This part hangs a curved guide rail under the upper gripper of a trunk wrapping machine. All radii are from the trunk's axis, and heights are below the gripper's flat underside, which begins 98 mm from that axis on one side only. The rail spans 270° and is open opposite the gripper, where trunks up to 110 mm enter; its flat top, from radius 97.5 to 105 mm, lies 12 mm down. An arm orbits close by, with its top face 4.5 mm down and its bore at radius 104.5 mm. It pulls on the rail sideways with up to 35 N, anywhere along it. Rail and gripper must share one centre. Fifty a year, used outdoors.

The orbiting arm leaves only a narrow way down to the rail, so the section is an upside-down L. A web 6 mm wide ends at radius 103.5, 1 mm inside the arm's bore. Above it a flange 3 mm thick runs out to radius 116, 1.5 mm over the arm, and takes four countersunk M4 screws into the gripper.

With 35 N at an open end, about 185 mm from the nearest screw, the arc bends with 6.5 N·m. The flange alone, 18.5 × 3 mm, would see 38 MPa, well within 6061. Ten M2.5 threads spread round the web hold the rail. Two dowels in the flange and two in the web keep gripper, arc and rail on one centre. The round section suits turning from tube; the mill then removes a quarter and makes the holes. That opening is 138 mm wide at the bore.

CAD program (build123d, mm):

```python
"""Upper arc. Z is the trunk's axis and +X points to the gripper; z = 0 is the web's foot on the rail, and the gripper's underside lies at z = 12."""

import math
from collections import namedtuple
from build123d import *

UP = (0, 0, 1)


def polar(radius, angle, centre=(0, 0)):
    return centre[0] + radius * math.cos(math.radians(angle)), centre[1] + radius * math.sin(math.radians(angle))


def both(*values):
    return [side * value for value in values for side in (1, -1)]


def circle_of(radius, angles, z, centre=(0, 0)):
    return [(*polar(radius, angle, centre), z) for angle in angles]


Holes = namedtuple("Holes", "kind d depth way spots through sink", defaults=(False, 0))
PITCH = {2.5: 0.45, 3: 0.5, 4: 0.7, 5: 0.8, 10: 1.5, 12: 1.75}  # ISO metric coarse
CLEARANCE = {2.5: 2.9, 3: 3.4, 4: 4.5}
COUNTERBORE = {2.5: 5.3, 3: 6.4, 4: 7.5}  # for ISO 4762 heads; this part has none
COUNTERSINK = 2.24  # ISO 10642 head, times the thread
CORE_EXTRA = 2  # pitches of core hole beyond a blind thread
PILOT_UNDER, PILOT_EXTRA = 0.2, 0.6  # the drilled hole before a reamer: so much smaller and deeper
GUIDE_SINK = 1
EDGE = 0.3  # the turned edges are broken by this much
DOWEL_PRESS = 0.02
BORE_R = 97.5
RING_HALF = 135
FLANGE_R = 116
FLANGE_T = 3
WEB_R = 103.5
ARC_WEB_H = 9
RAIL_SCREW_R, RAIL_SCREW_ANGLES, RAIL_DOWEL_ANGLES = 101, [29 * (k - 4.5) for k in range(10)], both(58)
ARC_SCREW_R, ARC_SCREW_ANGLES, ARC_DOWEL_ANGLES = 110, both(7, 20), both(13.5)
ARC_SCREWS = Holes("countersunk", 4, FLANGE_T, UP, circle_of(ARC_SCREW_R, ARC_SCREW_ANGLES, ARC_WEB_H), True)
ARC_DOWELS = Holes("reamed", 3 - DOWEL_PRESS, FLANGE_T, UP, circle_of(ARC_SCREW_R, ARC_DOWEL_ANGLES, ARC_WEB_H), True)
ARC_RAIL_DOWELS = Holes("reamed", 3 - DOWEL_PRESS, 5, UP, circle_of(RAIL_SCREW_R, RAIL_DOWEL_ANGLES, 0))
ARC_HOLES = [ARC_SCREWS, ARC_DOWELS, ARC_RAIL_DOWELS, Holes("tapped", 2.5, 7.5, UP, circle_of(RAIL_SCREW_R, RAIL_SCREW_ANGLES, 0))]


def facing(spot, way):
    """A place at the spot whose -z runs along way."""
    return Plane(origin=spot, z_dir=-Vector(way)).location


def lead_in(d):
    return 0.3 if d > 2.5 else 0.2


def drill(*sets):
    """Cuts sets of holes into the piece that is being built."""
    for holes in sets:
        r, depth = holes.d / 2, holes.depth
        with Locations(*[facing(spot, holes.way) for spot in holes.spots]):
            if holes.kind == "countersunk":
                CounterSinkHole(CLEARANCE[holes.d] / 2, COUNTERSINK * r, depth, 90)
            elif holes.kind == "counterbored":
                CounterBoreHole(CLEARANCE[holes.d] / 2, COUNTERBORE[holes.d] / 2, holes.sink, depth)
            elif holes.kind == "guide":
                CounterSinkHole(r, r + GUIDE_SINK, depth, 90)
            else:
                Hole(r, depth)
            if holes.kind in ("reamed", "bored"):
                lead = lead_in(holes.d)
                Cone(r - lead, r + lead, 2 * lead, align=(Align.CENTER, Align.CENTER, Align.MAX), mode=Mode.SUBTRACT)
            if holes.kind == "tapped" and not holes.through:
                Hole(r - PITCH[holes.d] / 2, depth + CORE_EXTRA * PITCH[holes.d])
            if holes.kind == "reamed" and not holes.through:
                Hole(r - PILOT_UNDER / 2, depth + PILOT_EXTRA)


def outline(points, plane=Plane.XY):
    with BuildSketch(plane) as shape:
        with BuildLine():
            Polyline(*points, close=True)
        make_face()
    return shape.sketch


def turned(points):
    """Half a round piece's section, as (radius, z), ready to be revolved about Z."""
    return outline(points, Plane.XZ)


ARC_TOP = ARC_WEB_H + FLANGE_T
ARC_WEB_SECTION = [(WEB_R - EDGE, 0), (WEB_R, EDGE), (WEB_R, ARC_WEB_H), (FLANGE_R - EDGE, ARC_WEB_H), (FLANGE_R, ARC_WEB_H + EDGE)]
UPPER_ARC_SECTION = [(BORE_R, EDGE), (BORE_R + EDGE, 0), *ARC_WEB_SECTION, (FLANGE_R, ARC_TOP - EDGE), (FLANGE_R - EDGE, ARC_TOP), (BORE_R + EDGE, ARC_TOP), (BORE_R, ARC_TOP - EDGE)]


def sweep_round(section, half=RING_HALF):
    revolve(Rot(0, 0, -half) * section, Axis.Z, 2 * half)


with BuildPart() as arc:
    sweep_round(turned(UPPER_ARC_SECTION))
    drill(*ARC_HOLES)

result = arc.part
```
